Design the cover that closes the battery opening under the forearm of a child's prosthesis and carries the battery. Positions run forward from the rear screw.

- The forearm's underside is curved both ways and rises about 1.5 mm between the screws. The cover lies on it.
- Opening: 26 × 17.4 mm, its middle at 21.2 mm.
- Battery: 25 × 16 × 32 mm, 28 g, stands upright over the same middle. It sticks to 1 mm foam tape, and its foot is 2.3 mm inside the underside's surface.
- Two M2 countersunk screws, at 0 and 39.8 mm, go into threaded inserts. Round each is a recess 7.7 mm wide and 0.4 mm deep; the front one is 0.6 mm longer than wide.
- It comes off for every battery change, and sees sweat and knocks.
- 20 a year, for forearms of varying shape.

The cover has to follow a forearm that changes with each child, so it is printed in resin from the same surface, with the supports on the hidden side. It measures 48.3 × 24 mm with 8 mm corners, and its skin is 1.5 mm thick.

A countersink of 4.6 mm takes 1.2 mm of depth and would leave only 0.3 mm of that skin. Each screw therefore has a boss, 7.4 mm wide and 2.1 mm thick, which leaves 0.9 mm under the head. The bosses also reach 0.4 mm into the forearm's recesses.

Two tight bosses on two printed parts would fight over their spacing. So the rear boss locates the cover, while the front screw's hole and countersink are a slot with 0.6 mm of float.

A plinth of 23 × 12 mm rises about 1.3 mm from the skin. It reaches into the opening and brings the taped battery to its height.

The model, in FreeCAD:

```python
"""Access panel. It carries the battery on a plinth.

x runs forward, with the rear screw at x = 22.8; z points up into the forearm, whose underside lies at z = 2.9 there.
"""

import math
import FreeCAD as App
import Part
from FreeCAD import Vector

WRIST_X = 82
FOREARM_FORM = [(-15, -24.8, 24.8, 1.5, 46, 3), (-3, -26, 26, 1.5, 48, 3), (14, -25.3, 25.3, 2.4, 50, 2.7), (31, -23.9, 23.9, 3.4, 49.6, 2.3),
                (45, -22.5, 22.5, 4, 48.2, 2.2), (58, -21.2, 21.2, 4.3, 46.2, 2.1), (71, -19.9, 19.9, 4.5, 44.1, 2), (WRIST_X, -18.5, 18.5, 5.5, 42.5, 2)]
PANEL_X = (18.5, 66.8)
PANEL_W = 24
PANEL_T = 1.5
PANEL_SCREWS = (22.8, 62.6)
PANEL_BOSS = (7.4, 2.1)
PANEL_SINK = 4.6
PANEL_FLOAT = 0.6  # the rear boss locates the panel; the front boss's seat and its screw's hole are slots, so much longer than wide
BATTERY, BATTERY_X, BATTERY_Z, TAPE_T = (25, 16, 32), 44, 6.3, 1  # the battery stands on end; its size, its middle in x, the height of its foot, and the tape under it
SMALL_SINK = (2.2, 4.5)


def polar(r, angle):
    return r * math.cos(math.radians(angle)), r * math.sin(math.radians(angle))


def between(rows, at, keys=None):
    """The row at a place between the given ones, on curves that never overshoot them. keys: where each row lies (its first number, if left out)."""
    keys = keys or [row[0] for row in rows]
    steps = [b - a for a, b in zip(keys, keys[1:])]
    rates = [[(v - u) / h for u, v in zip(a, b)] for a, b, h in zip(rows, rows[1:], steps)]
    slopes = [rates[0], *([2 * p * q / (p + q) if p * q > 0 else 0 for p, q in zip(a, b)] for a, b in zip(rates, rates[1:])), rates[-1]]
    k = min(max(sum(key <= at for key in keys) - 1, 0), len(steps) - 1)
    t, h = (at - keys[k]) / steps[k], steps[k]
    return [(1 + 2 * t) * (1 - t) ** 2 * a + t * (1 - t) ** 2 * h * p + t * t * (3 - 2 * t) * b + t * t * (t - 1) * h * q
            for a, b, p, q in zip(rows[k], rows[k + 1], slopes[k], slopes[k + 1])]


def evenly(rows, count, columns=5):
    """Rows at even steps along the outline."""
    keys = [0]
    for a, b in zip(rows, rows[1:]):
        keys.append(keys[-1] + math.hypot(b[0] - a[0], max(abs(v - u) for u, v in zip(a[1:columns], b[1:columns]))))
    return [between(rows, keys[-1] * k / (count - 1), keys) for k in range(count)]


def oval(x, u0, u1, v0, v1, fullness=2):
    """A closed section; fullness 2 is an ellipse, 3 nearly a rounded box."""
    points = []
    for k in range(20):
        c, s = polar(1, 18 * k)
        reach = (abs(c) ** fullness + abs(s) ** fullness) ** (-1 / fullness)
        points.append(Vector(x, (u0 + u1 + (u1 - u0) * c * reach) / 2, (v0 + v1 + (v1 - v0) * s * reach) / 2))
    curve = Part.BSplineCurve()
    curve.interpolate(Points=points, PeriodicFlag=True, Parameters=[float(k) for k in range(21)])
    return Part.Wire([curve.toShape()])


def body(rows, wall=0, count=16):
    """A smooth solid through oval rows along x; with wall, the room inside it."""
    rows, sections = evenly(rows, count), []
    for k, (along, *sides, fullness) in enumerate(rows):
        a, b = rows[max(k - 1, 0)], rows[min(k + 1, count - 1)]
        inset = [wall * min(math.hypot(1, (b[i] - a[i]) / (b[0] - a[0])), 2.2) * way for i, way in zip((1, 2, 3, 4), (1, -1, 1, -1))]
        sections.append(oval(along, *(s + i for s, i in zip(sides, inset)), fullness))
    return Part.makeLoft(sections, True, False, False, 8)


def forearm_form(wall=0):
    return body(FOREARM_FORM, wall=wall, count=14)


def panel_face(x):
    """The height of the forearm's underside."""
    return between(FOREARM_FORM, x)[3]


def panel_screw_seat(x):
    return Vector(x, 0, panel_face(x) - PANEL_T - 0.2)


def slot(centre, width):
    """The outline of a slot along x, PANEL_FLOAT between the centres of its ends."""
    a, r = PANEL_FLOAT / 2, width / 2
    p1, p2, p3, p4 = (centre + Vector(x, y, 0) for x, y in ((-a, -r), (a, -r), (a, r), (-a, r)))
    return Part.Wire([
        Part.LineSegment(p1, p2).toShape(),
        Part.Arc(p2, centre + Vector(a + r, 0, 0), p3).toShape(),
        Part.LineSegment(p3, p4).toShape(),
        Part.Arc(p4, centre + Vector(-a - r, 0, 0), p1).toShape(),
    ])


rear, front = (panel_screw_seat(x) for x in PANEL_SCREWS)

panel = Part.makeBox(PANEL_X[1] - PANEL_X[0], PANEL_W, 14, Vector(PANEL_X[0], -PANEL_W / 2, -1))
panel = panel.makeFillet(8, [e for e in panel.Edges if abs(e.Length - 14) < 1e-6])
panel = panel.common(forearm_form(-PANEL_T - 0.05))

length, width = BATTERY[0] - 2, BATTERY[1] - 4
plinth = Part.makeBox(length, width, BATTERY_Z - TAPE_T, Vector(BATTERY_X - length / 2, -width / 2, 0))
panel = panel.cut(forearm_form(-0.05).cut(plinth))

for seat in (rear, front):
    panel = panel.fuse(Part.makeCylinder(PANEL_BOSS[0] / 2, PANEL_BOSS[1], seat))
panel = panel.removeSplitter()

panel = panel.cut(Part.makeCylinder(SMALL_SINK[0] / 2, 4, rear))
panel = panel.cut(Part.makeCone(PANEL_SINK / 2, 0, PANEL_SINK / 2, rear))
panel = panel.cut(Part.makeCylinder(PANEL_SINK / 2, 4, rear - Vector(0, 0, 4)))

# the countersunk slot
depth = (PANEL_SINK - SMALL_SINK[0]) / 2
panel = panel.cut(Part.makeLoft([slot(front, PANEL_SINK), slot(front + Vector(0, 0, depth), SMALL_SINK[0])], True, True))
panel = panel.cut(Part.Face(slot(front, SMALL_SINK[0])).extrude(Vector(0, 0, 4)))

result = panel.removeSplitter()
Part.show(result)
```
